- Carries 1 A at 30 V from a wire, through the insulating base of a limit switch, to a contact strip on the other side.
- Each switch has three, so 300,000 a year.
- Datum: the base's upper face. The base is phenolic and ends 8.2 mm below.
- Above: a brass strip 0.5 thick lies on the datum face, with a 2.5 hole on the terminal's axis. It must stay tight for life. There is 1.5 free above it.
- Below: a wire lug 0.3 thick with a 3.2 hole, a 0.4 toothed washer and an M3×4 screw, tightened to 0.44 N·m by the fitter.
- The screw must not loosen the terminal in the base, and no air path may lead through the terminal into the contact chamber.
- −10 to +80 °C.

The terminal has to conduct, take a thread and be riveted, so it is C260 brass, ductile enough for cold heading and for closing the rivet. At 300,000 a year heading also wastes little metal. The phenolic is moulded round it.

The body is 4.5 across and 8.4 long, so its end stands 0.2 out of the base. The lug is therefore clamped against brass, not phenolic. The screw pulls with 0.44 / (0.2 × 0.003) = 730 N, which is 93 MPa on the 7.9 mm² under the lug.

A waist 4 across and 1 long, past the full width of the drilled hole, anchors the body lengthwise. Were the body round and smooth, only friction would keep the screw's 0.44 N·m from turning it in the phenolic, which misses the need. So it has a straight knurl of 24 grooves, 0.2 deep, from 1 to 6 above its lower end. One flank of each groove takes the torque, 24 × 0.2 × 5 = 24 mm² at a mean radius of 2.15, so the phenolic is pressed with 440 / (24 × 2.15) = 8.5 MPa; it bears over 100. The knurl leaves 0.55 of brass round the thread, and is rolled before the hole is drilled, while the body is solid. Its hold against the screw's torque is still to be tested.

The screw enters 4 − 0.7 = 3.3 mm; the thread is 4.5 deep. The hole is blind, with 1.6 of brass beyond it, which closes the air path.

A 2.4 spigot passes through the strip and is riveted to a head 3.4 across.

The part in OpenSCAD (millimetres):

```openscad
// Terminal, drawn with its spigot riveted over. z = 0 is its lower end, where the screw enters, 8.4 below the datum.

$fn = 96;

FLOOR_Z = 19.6;
STRIP_T = 0.5;
TERMINAL_D = 4.5;
TERMINAL_Z = 11.2;
TAP_DEPTH = 4.5;
DRILL_DEPTH = 6.8;
SPIGOT_D = 2.4;
RIVET_D = 3.4;
RIVET_H = 0.6;
TERMINAL_L = FLOOR_Z - TERMINAL_Z;
WAIST_D = 4;
WAIST = [6.6, 7.6];
KNURL = [1, 6];
KNURL_DEPTH = 0.2;
GROOVES = 24;
eps = 0.01;

// Half section of a round piece: from the height start, each land is a diameter and the height where it ends.
// The section closes on the axis at the height tip, or level with the last land.
function steps(start, lands, tip = undef) = concat(
    [[0, start]],
    [for (i = [0 : len(lands) - 1], z = [i == 0 ? start : lands[i - 1][1], lands[i][1]]) [lands[i][0] / 2, z]],
    [[0, is_undef(tip) ? lands[len(lands) - 1][1] : tip]]
);

// The straight knurl's 90 degree grooves, which keep the terminal from turning in the base.
module knurl() {
    translate([0, 0, KNURL[0]])
        linear_extrude(height = KNURL[1] - KNURL[0])
            for (n = [0 : GROOVES - 1])
                rotate(n * 360 / GROOVES)
                    translate([TERMINAL_D / 2, 0])
                        circle(KNURL_DEPTH, $fn = 4);
}

module terminal(spigot) {
    difference() {
        rotate_extrude()
            difference() {
                polygon(steps(0, concat(
                    [[TERMINAL_D, WAIST[0]], [WAIST_D, WAIST[1]], [TERMINAL_D, TERMINAL_L]],
                    spigot
                )));
                polygon(steps(-eps, [[3, TAP_DEPTH], [2.5, DRILL_DEPTH - 0.75]], DRILL_DEPTH));  // M3
            }
        knurl();
    }
}

terminal([[SPIGOT_D, TERMINAL_L + STRIP_T], [RIVET_D, TERMINAL_L + STRIP_T + RIVET_H]]);
```
